A chair that holds a full 50 kg sack tips by 48° about a fixed pin, once for every sack. This part is the chair's pivot.

- Pin: 19.05 mm in diameter, held at both ends by side plates 260 mm apart. The chair must not rub on them.
- Bought bushes run on the pin, one at each end: 22.225 mm outside, 19.05 mm long, pressed in.
- A lever plate, 15.88 mm thick, stands at mid-length and has to be joined rigidly. Its hole is cut to suit.
- The chair's seat begins 34 mm above the pin's axis.
- Worst load: 2.5 kN across the pin, from chair, sack and tilting cylinder together, entering through the lever.
- Paper dust and powder, no washing. 20 a year.

The load enters at mid-length and leaves at the two bushes, 239 mm apart, so the hub is a beam as well as a bearing housing. Bending is 2,500 × 239 / 4 = 149 N·m. A steel tube of 38.1 mm outside and 20.1 mm bore carries it at 30 MPa, and its 19 mm radius stays well below the seat.

S235 welds readily to the lever. Thick-walled tube saves drilling a long hole, and its bore clears the pin by 0.5 mm all round, so only the bushes touch.

The hub is 258 mm long, which leaves 1 mm at each side plate. Nothing on the hub keeps it in the middle, though: by itself it can slide that 1 mm along the pin and rub on a plate. So an acetal washer, 0.5 mm thick, 19.5 mm in the bore and 38 mm outside, goes on the pin at each end, which still leaves 0.5 mm a side. Both washers are loose pieces, slipped on before the pin goes between the plates, so the model shows the hub alone. Each end is turned out to 22.225 mm, 20 mm deep, for its bush. These seats lie about 100 mm from the weld, away from most of its heat. Each bush sees 1,250 / (19.05 × 19.05) = 3.4 MPa.

Paint follows the welding, with the seats masked.

The model, in CadQuery:

```python
"""Chair hub."""

import cadquery as cq

PIN_D = 19.05
PIN_LONG = 260
HUB = (38.1, 20.1)
BUSH = (PIN_D, 22.225, 19.05)

result = (
    cq.Workplane("XZ")
    .circle(HUB[0] / 2)
    .circle(HUB[1] / 2)
    .extrude(PIN_LONG / 2 - 1, both=True)  # leaves 1 mm at each side plate, for a loose 0.5 mm acetal washer
)
for end in ("<Y", ">Y"):
    result = result.faces(end).workplane(origin=(0, 0, 0)).hole(BUSH[1], BUSH[2] + 1)
```
